- Middle one of three concentric shafts in a robot's forearm; it drives one wrist axis.
- Datum: rear end, z forward, in mm.
- Gear at z 0 to 21: 40 bore, with a 6 x 6 x 14 key centred at z 9.
- Outside, needle bearings run directly on a 40 diameter at z 23 to 43 and 810 to 830. Seal lips run on it at z 43.5 to 47.5, 805.5 to 809.5 and 866 to 873.
- Inside each end: a needle cup, 26 outside and 20 long, with a 26 x 4 seal behind it. A 20 shaft passes through.
- Front: a pinion with an internal involute spline, module 1, 37 teeth, at z 887 to 907. The bearings and seals slip on over this end.
- 29 N m at the peak, about 1,900 rpm, reversing.
- 60 a year.

Bearings inside and out make this a tube, 907 mm long, 40 mm outside and 26 mm inside at the ends. I choose 42CrMo4 because needles and seal lips run on the steel itself. It can be hardened in those places and ground.

Between the ends the bore is 25.4 mm. The small step, 24.5 mm in, stops each seal behind its needle cup.

The spline is hobbed on the last 20 mm. It measures 39 mm over its teeth, so it passes through 40 mm bearings. Behind it, 12 mm are turned down to 34.5 mm to let the hob run out. The seals need help: a free lip is a millimetre or more tighter than its shaft, so it would drag over the teeth and catch on the shoulder behind the neck. Cover spline and neck with a smooth, greased sleeve, 39.1 mm inside and 39.7 mm outside, whenever a seal passes, and draw it off forward afterwards. Its open nose stands out past the shaft's end and tapers to 37 mm outside, or the lip would catch on the sleeve itself.

That neck is the thinnest full ring: 29 N m / 5,460 mm³ = 5.3 MPa in shear. The keyway leaves 3.4 mm of wall over the bore. Strength is ample, and the neighbours' diameters govern the size.

CAD program (CadQuery, mm):

```python
"""J5 shaft."""

import math
import cadquery as cq

SHAFT_GEAR_WIDTH = 18
NEEDLE_L = 20
GEAR_KEY = (6, 6, 14)
CUP_SEAT = NEEDLE_L + 4.5
SPLINE_PLAY, HOB_ROOM = 0.04, 12  # the shafts of J5 and J6 plug into their pinions on involute splines, cut to a gear's full depth


def key_floor(d, key):
    return d / 2 - 0.6 * key[1]


def gear_outline(plane, module, teeth, backlash, addendum=1):
    """Involute teeth of 20 degrees, the first on +x."""
    pitch = module * teeth / 2
    base, root, tip = pitch * math.cos(math.radians(20)), pitch - 1.25 * module, pitch + addendum * module
    involute = lambda r: math.sqrt(max((r / base) ** 2 - 1, 0)) - math.acos(min(base / r, 1))
    half = lambda r: (math.pi * module / 2 - backlash) / (2 * pitch) + involute(pitch) - involute(r)
    at = lambda r, a: (r * math.cos(a), r * math.sin(a))
    low = max(base, root)
    flank = [low + (tip - low) * f for f in (0, 0.12, 0.35, 0.65, 1)]
    outline = plane.moveTo(*at(root, -half(low)))
    for k in range(teeth):
        a, b = (2 * math.pi * n / teeth for n in (k, k + 1))
        if low > root:
            outline = outline.lineTo(*at(low, a - half(low)))
        outline = (
            outline.spline([at(r, a - half(r)) for r in flank[1:]], includeCurrent=True)
            .threePointArc(at(tip, a), at(tip, a + half(tip)))
            .spline([at(r, a + half(r)) for r in flank[-2::-1]], includeCurrent=True)
        )
        if low > root:
            outline = outline.lineTo(*at(root, a + half(low)))
        outline = outline.threePointArc(at(root, (a + b) / 2), at(root, b - half(low)))
    return outline.close()


def tip_d(module, teeth):
    return module * (teeth + 2)


def root_d(module, teeth):
    return module * (teeth - 2.5)


d, bore, start, end = 40, 26, 205, 1112
module, teeth, spline_width = 1, 37, 20

length = end - start
neck_end = length - spline_width
ground = neck_end - HOB_ROOM
r, bore_r = d / 2, bore / 2
root_r, tip_r = root_d(module, teeth) / 2, tip_d(module, teeth) / 2

# turned blank, its seam in a gap between teeth
blank = (
    cq.Workplane("XZ")
    .polyline([
        (bore_r, 0),
        (r - 0.5, 0),
        (r, 0.5),
        (r, ground - 0.5),
        (r - 0.5, ground),
        (root_r, ground),
        (root_r, neck_end),
        (tip_r + 0.5, neck_end),
        (tip_r + 0.5, length - 1.5),
        (tip_r - 1, length),
        (bore_r, length),
        (bore_r, length - CUP_SEAT),
        (bore_r - 0.3, length - CUP_SEAT),
        (bore_r - 0.3, CUP_SEAT),
        (bore_r, CUP_SEAT),
    ])
    .close()
    .revolve(360, (0, 0, 0), (0, 1, 0))
    .rotate((0, 0, 0), (0, 0, 1), 180)
)

# closed key slot, open toward +x
key_slot = (
    cq.Workplane("YZ", origin=(key_floor(d, GEAR_KEY), 0, SHAFT_GEAR_WIDTH / 2))
    .slot2D(GEAR_KEY[2], GEAR_KEY[0], 90)
    .extrude(d / 2)
)

# everything around the spline's teeth
tooth_gaps = gear_outline(
    cq.Workplane("XY", origin=(0, 0, neck_end)).circle(tip_r + 2), module, teeth, SPLINE_PLAY
).extrude(spline_width + 1)

result = blank.cut(key_slot).cut(tooth_gaps, clean=False)
```
